A dry ball bearing at the top of a pump's fixed column catches the rotor when its magnets let go. Something must keep the bearing's outer ring from turning or lifting in its seat.

- The bearing is 50 x 72 x 12 mm and stands 0.08 mm proud of the column's top face, which is the datum.
- The inner ring must spin freely: touch the outer ring only.
- Four M4 threads, 7.2 mm deep, lie on an 86 mm circle. The top face is flat out to 106 mm across.
- A shaft head 56 mm across turns at 27,000 rpm inside, from 1 mm above the bearing upward.
- The spinning bell passes about 9 mm above the face, and screw heads need part of that.
- The lower bearings take all axial landings.
- Purge nitrogen and vacuum; removable at overhaul; 400 a year.

No axial landing load comes here, so a flat ring is enough. It is laser-cut from 2 mm stainless sheet, with nothing to machine.

The 66 mm bore covers the outermost 3 mm of the bearing, which is the outer ring, and passes 5 mm clear of the spinning shaft head. The outside is 98 mm, which leaves metal round the screw holes and stays within the column's flat face.

Since the bearing stands 0.08 mm proud, the ring meets it before it meets the column, and the four M4 screws press it onto the outer ring. The 2 mm thickness also keeps the build low: with a 0.5 mm washer and a 4 mm head the screws end about 6.6 mm above the column, under the bell.

The part in OpenSCAD (millimetres):

```openscad
// Upper retainer. z = 0 is its underside, which lies on the bearing, 0.08 mm above the column's top face.

$fn = 192;

bore = 66;
outside = 98;
holes_circle = 86;
holes_n = 4;
holes_start = 0;
retainer_t = 2;
m4_clear = 4.5;
eps = 0.01;


module circle_of(circle_d, n, start) {
    for (i = [0 : n - 1])
        rotate([0, 0, start + 360 * i / n])
            translate([circle_d / 2, 0, 0])
                children();
}


module retainer() {
    difference() {
        cylinder(d = outside, h = retainer_t);
        translate([0, 0, -eps])
            cylinder(d = bore, h = retainer_t + 2 * eps);
        circle_of(holes_circle, holes_n, holes_start)
            translate([0, 0, -eps])
                cylinder(d = m4_clear, h = retainer_t + 2 * eps);
    }
}


retainer();
```
